A robot backs onto its charging dock, where two sprung contacts press on two brass strips at its tail. Design what holds those strips in the tail plate and insulates them from it and from each other. The supply is 28.8 V and 5 A.

Datum: the middle of an opening in the tail plate, 112.6 wide and 40.6 high with 6.3 corners. The plate is 1.5 mm steel and has four M4 clearance holes on 128 × 36 round the opening.

Each strip is 100 × 12 × 6 with round ends. They lie level, 10 above and 10 below the middle. Their faces must be 4 proud of the plate's outer face. Each has two M4 threads 76 apart, and a third, 20 to one side, for its cable lug. The lug must be reached from behind, where 40 mm are free.

Docking happens many times a day, indoors. 300 a year.

The strips need an insulator that keeps its size and takes knocks. I mill it from acetal; at 300 a year it does not earn a mould.

It is a stepped block, 17 thick in all. A 144 × 54 flange lies behind the tail plate and takes four M4 screws from outside. The dock pushes the holder away from the plate, so these screws and their threads in the acetal carry that push. A 112 × 40 boss fills the opening with 0.3 all round and stands 4 proud.

Each strip lies in a slot 6 deep, flush with the boss, with 0.3 of play. A web of 7.4 is left between the slots. Screws from behind hold the strips through 11 mm of plastic.

The lug is not clamped on that plastic, which creeps and would loosen the contact. Behind each strip a 52 × 10 slot goes right through, so the lug is screwed straight onto the brass.

The model, in build123d:

```python
"""Contact holder. Its face lies on z = 0, and its boss stands out through the tail plate."""

from build123d import *

SKIN = 1.5
CLEAR = {3: 3.4, 4: 4.5, 6: 6.6}
HOLDER = (144, 54, 17)
HOLDER_BOSS = (112, 40)
HOLDER_SCREWS = (128, 36)
BOSS_CORNER = 6
HOLDER_PROUD = 4  # beyond the tail plate's outer face, which lies on z = -4
STRIP, STRIP_PITCH, STRIP_SCREWS, STRIP_PLAY = (100, 12, 6), 20, 76, 0.3
LUG_SLOT = (52, 10)
CUT = Mode.SUBTRACT

with BuildPart() as holder:
    with BuildSketch(Plane.XY.offset(-HOLDER[2])):
        Rectangle(*HOLDER[:2])
    extrude(amount=HOLDER[2] - HOLDER_PROUD - SKIN)
    with BuildSketch():
        RectangleRounded(*HOLDER_BOSS, BOSS_CORNER)
    extrude(amount=-HOLDER_PROUD - SKIN)
    with BuildSketch():
        with GridLocations(0, STRIP_PITCH, 1, 2):
            SlotOverall(STRIP[0] + 2 * STRIP_PLAY, STRIP[1] + 2 * STRIP_PLAY)
    extrude(amount=-STRIP[2], mode=CUT)
    with BuildSketch():
        with GridLocations(0, STRIP_PITCH, 1, 2):
            SlotOverall(*LUG_SLOT)
    extrude(amount=-HOLDER[2], mode=CUT)
    with GridLocations(STRIP_SCREWS, STRIP_PITCH, 2, 2):
        Hole(CLEAR[4] / 2)
    with GridLocations(*HOLDER_SCREWS, 2, 2):
        Hole(4 / 2)

result = holder.part
```
